- Protects the encoder at the back of a servo motor from coolant and knocks, and carries its socket.
- Datum: the rim z = 0 on the motor axis, z rearwards, y up.
- The rim lands on a flat gasket; four M4 screws go into the motor on a 108 mm circle at 45°.
- Four screw heads, 8.5 mm across, stand beside it, 68.4 mm from the axis.
- Inside: a mounting plate and its screws, 94 mm across up to z 7; then an encoder 48 mm across, with wires reaching z 38.
- Socket, facing up: flange 39 mm square, M3 screws on a 31 mm square with bonded seals under their heads, back 25 mm across. Its gasket face is 58 mm above the axis.
- Yearly need: 6,000.

The contents are wide at the rim and narrow behind, and the cover follows them. A foot 126 mm across and 12 mm high clears the mounting plate; a 90 mm cup behind it houses encoder and wires. The foot's edge is 63 mm from the axis and the nearest screw head starts at 64.2, which leaves 1.2 mm.

Length is set by the socket as much as by the wires. Centred 22.2 mm behind the rim, its 39 mm flange ends at 41.7, so the cover is 43 mm long. Inside, the end wall lies at z 40, 2 mm beyond the wires.

It is an A380 die casting with walls of about 3 mm. A flat-topped tower, with sides of about 2.4 mm, brings the socket face up to 58 mm and is about 5 mm thick there for the M3 threads. These run through to the inside, so the bonded seals under the screw heads must keep coolant out of them. Only the rim and this flat are faced, since only they seal.

The part in build123d (millimetres):

```python
"""Encoder cover."""

from math import cos, radians, sin, tan
from build123d import *

STOCK = 0.6  # on cast faces that are machined
DRAFT = 1  # outside
CORE_DRAFT = 2.5  # inside
ROOT_R = 0.6  # inside corners of castings
EDGE_BREAK = 0.3  # on machined edges that a hand meets
CLEARANCE = {2: 2.2, 3: 3.4, 4: 4.5, 5: 5.5}
GASKET_GAP = 0.8
FRAME = 130
FLANGE_T, STATOR_HOUSING_L, PLATE_T, BRAKE_HOUSING_L = 14, 156, 11, 59
MIDDLE_AT = FLANGE_T + STATOR_HOUSING_L
BRAKE_AT = MIDDLE_AT + PLATE_T
SHIELD_AT = BRAKE_AT + BRAKE_HOUSING_L
REAR_AT = SHIELD_AT + PLATE_T
BOSS_D = 9
COVER_AT = REAR_AT + GASKET_GAP
FOOT_D = 126
FOOT_H = 12
FLAT_Y = 58
CUP_D, COVER_L, COVER_WALL, COVER_PCD, SOCKET_PAD_T = 90, 43, 3, 108, 5
SIGNAL_AT = 274
RISER_W = 40
SIGNAL_HOLE_D = 26
SOCKET_HOLES = 31


def polar(r, angle):
    return r * cos(radians(angle)), r * sin(radians(angle))


def circle_of(d, count, start=0):
    return [polar(d / 2, start + 360 * k / count) for k in range(count)]


def corners(w, h):
    return [(w / 2, h / 2), (-w / 2, h / 2), (-w / 2, -h / 2), (w / 2, -h / 2)]


def lean(height, angle=CORE_DRAFT):
    return height * tan(radians(angle))


COVER_SCREWS = circle_of(COVER_PCD, 4, 45)
SOCKET_SCREWS = corners(SOCKET_HOLES, SOCKET_HOLES)


def outline(points, plane=Plane.XY):
    """A closed outline through (x, y) or (x, y, corner radius)."""
    with BuildSketch(plane) as sketch:
        area = sum(a[0] * b[1] - b[0] * a[1] for a, b in zip(points, points[1:] + points[:1]))
        Polygon(*[p[:2] for p in (points if area > 0 else points[::-1])], align=None)
        for x, y, radius in (p for p in points if len(p) == 3):
            fillet(sketch.vertices().sort_by_distance((x, y, 0))[0], radius)
    return sketch.sketch


def section(points):
    """The half section (r, z) of a round piece."""
    return outline(points, Plane.XZ)


def boss(d, z0, z1, draft=1.5):
    """A cast boss or core pin, d across at its free end z1."""
    with BuildPart() as part:
        revolve(section([(0, z0), (d / 2 + lean(abs(z1 - z0), draft), z0), (d / 2, z1), (0, z1)]), Axis.Z)
    return part.part


def inside_corners(part):
    """The sharp edges along which two faces of a piece form a hollow."""
    normals = {}
    for face in part.faces():
        for edge in face.edges():
            normals.setdefault(edge, []).append(face.normal_at(edge @ 0.5))
    return ShapeList(edge for edge, sides in normals.items() if sides[0].cross(sides[-1]).dot(edge % 0.5) < -0.4)


def face_rim(part, plane):
    """The outer edges of the machined face that lies in a plane."""
    return part.faces().filter_by(plane).filter_by(lambda face: plane.contains(face.center(), 0.001)).sort_by(SortBy.AREA)[-1].outer_wire().edges()


def lobe(w, r0, r1, z0, z1):
    """A cast boss drawn out along X into a wall, w wide at its free end z1."""
    with BuildPart() as part:
        for z, wide in ((z0, w + 2 * lean(abs(z1 - z0), 1.5)), (z1, w)):
            with BuildSketch(Plane.XY.offset(z)):
                with Locations(((r0 + r1) / 2, 0)):
                    SlotCenterToCenter(r1 - r0, wide)
        loft(ruled=True)
    return part.part


def top_of(y, z):
    """A plane that looks up at height y, with its origin at z."""
    return Plane(origin=(0, y, z), x_dir=(-1, 0, 0), z_dir=(0, 1, 0))


def cast_encoder_cover():
    """A round foot, and behind it a cup with a flat-topped tower for the socket."""
    rim, inner, top = -STOCK, COVER_L - COVER_WALL, FLAT_Y + STOCK
    foot_in, cup_in, tower_in, roof = FOOT_D / 2 - COVER_WALL - 0.5, CUP_D / 2 - COVER_WALL, RISER_W / 2 - 2, FLAT_Y - SOCKET_PAD_T
    with BuildPart() as room:
        revolve(section([(0, rim), (foot_in, rim), (foot_in - lean(FOOT_H), FOOT_H - COVER_WALL, 1.5), (cup_in + 0.3, FOOT_H - COVER_WALL, 4),
                         (cup_in - 0.6, inner, 4), (0, inner)]), Axis.Z)
        with BuildSketch(Plane.XY.offset(rim)):
            with Locations((0, roof / 2 + 1)):
                Rectangle(2 * tower_in + 2, roof + 8)
        extrude(amount=inner - rim, taper=1.3)
        extrude(outline([(roof + 0.5, rim), (FRAME, rim), (FRAME, COVER_L), (roof - 0.5, COVER_L)], Plane.YZ), FRAME / 2, both=True, mode=Mode.SUBTRACT)
        with PolarLocations(0, 4, 45):
            add(lobe(BOSS_D + 1, COVER_PCD / 2, FOOT_D / 2, FOOT_H, rim), mode=Mode.SUBTRACT)
    with BuildPart() as part:
        revolve(section([(0, rim), (FOOT_D / 2, rim), (FOOT_D / 2 - lean(FOOT_H, DRAFT), FOOT_H, 1), (CUP_D / 2 + 0.3, FOOT_H, 2), (CUP_D / 2 - 0.3, COVER_L, 7), (0, COVER_L)]), Axis.Z)
        with BuildSketch(Plane.XY.offset(rim)):
            with Locations((0, top / 2 + 3)):
                Rectangle(RISER_W + 2.5, top)
        extrude(amount=COVER_L - rim, taper=DRAFT)
        extrude(outline([(top + 0.4, rim - 1), (FRAME, rim - 1), (FRAME, COVER_L + 1), (top - 0.3, COVER_L + 1)], Plane.YZ), FRAME / 2, both=True, mode=Mode.SUBTRACT)
        add(room.part, mode=Mode.SUBTRACT)
        with Locations(*COVER_SCREWS):
            add(boss(CLEARANCE[4] - 1, FOOT_H, rim), mode=Mode.SUBTRACT)
        fillet(inside_corners(part.part).filter_by(lambda edge: abs(edge.center().X) > RISER_W / 2 and edge.center().Y < roof - 1), ROOT_R)
    return part.part


def tower_edge(cover):
    """The three sides of the socket's flat, ending short of the foot so that the cutter clears it."""
    return Wire(face_rim(cover, top_of(FLAT_Y, 0)).sort_by(Axis.Z)[-3:]).trim(0.01, 0.99)


with BuildPart() as part:
    add(cast_encoder_cover())
    split(bisect_by=Plane.XY, keep=Keep.TOP)
    split(bisect_by=top_of(FLAT_Y, 0), keep=Keep.BOTTOM)
    chamfer(face_rim(part, Plane.XY), EDGE_BREAK)
    edge = tower_edge(part)
    with BuildSketch(Plane(origin=edge @ 0, x_dir=(0, 1, 0), z_dir=edge % 0)):
        RegularPolygon(EDGE_BREAK, 4)
    sweep(path=edge, transition=Transition.RIGHT, mode=Mode.SUBTRACT)
    with Locations(*COVER_SCREWS):
        Hole(CLEARANCE[4] / 2)
    with BuildSketch(top_of(FLAT_Y, SIGNAL_AT - COVER_AT)):
        Circle(SIGNAL_HOLE_D / 2)
        with Locations(*SOCKET_SCREWS):
            Circle(3 / 2)
    extrude(amount=-SOCKET_PAD_T - 1, mode=Mode.SUBTRACT)

result = part.part
```
